A gear motor in a centrifuge's lid lock has to swing a steel hook 10° to either side of plumb and leave it where no pull on the hook can turn the motor back. Design the part on the motor's shaft that does it. The shaft is 6 mm with a flat 2.5 mm from its axis, and reaches 14.5 mm into the part from its rear face, the flat starting at 2.5 mm. The hook pivots 26 mm above the shaft; its fork is 20.2 mm wide, 4 mm thick, and lies 9 to 13 mm from that rear face. The motor gives up to 0.7 N m. In a power cut a cord must turn the part back, pulling on an M4 eye bolt forward of the fork. It runs dry, a few thousand times; 2,000 a year.

A round cam in the fork gives the swing and the self-holding together: at the end of its stroke the fork's push passes through the shaft's axis and has no lever to turn it. For 10° at 26 mm the throw must be 26 x sin 10° = 4.5 mm.

The cam is 20 mm across, 0.2 mm less than the fork. That still leaves 2.5 mm of wall on the thin side of the 6 mm bore. At mid-stroke full torque puts 0.7 / 0.0045 = 156 N on the fork, and more toward the ends. Free-cutting brass runs well against steel without oil and turns quickly from bar.

The M4 set screw sits 4.5 mm from the rear face, on the shaft's flat and clear of the fork's track. It goes through the thick side, where there is 11.5 mm of metal for thread. The length of 25 mm leaves room for a 4 mm cross hole at 20.5 mm, beyond the shaft's end, for the eye bolt.

The part in CadQuery (millimetres):

```python
"""Eccentric. A set screw holds it on the gear motor's flat; in a power cut a cord on its eye bolt turns it back."""

import cadquery as cq

THROW = 4.5
ECCENTRIC_D = 20
ECCENTRIC_L = 25
GRUB_Z = 4.5
GEAR_SHAFT = 6
EYE_AT = (6, 20.5)

eye = cq.Workplane("YZ").moveTo(*EYE_AT).circle(2).extrude(ECCENTRIC_D, both=True)
grub = cq.Workplane("XZ").moveTo(0, GRUB_Z).circle(2).extrude(-ECCENTRIC_D)

eccentric = (
    cq.Workplane("XY")
    .moveTo(0, THROW)
    .circle(ECCENTRIC_D / 2)
    .extrude(ECCENTRIC_L)
    .faces(">Z")
    .edges()
    .chamfer(0.5)
    .faces("<Z")
    .workplane(origin=(0, 0, 0))
    .hole(GEAR_SHAFT)
    .cut(eye)
    .cut(grub)
)

result = eccentric
```
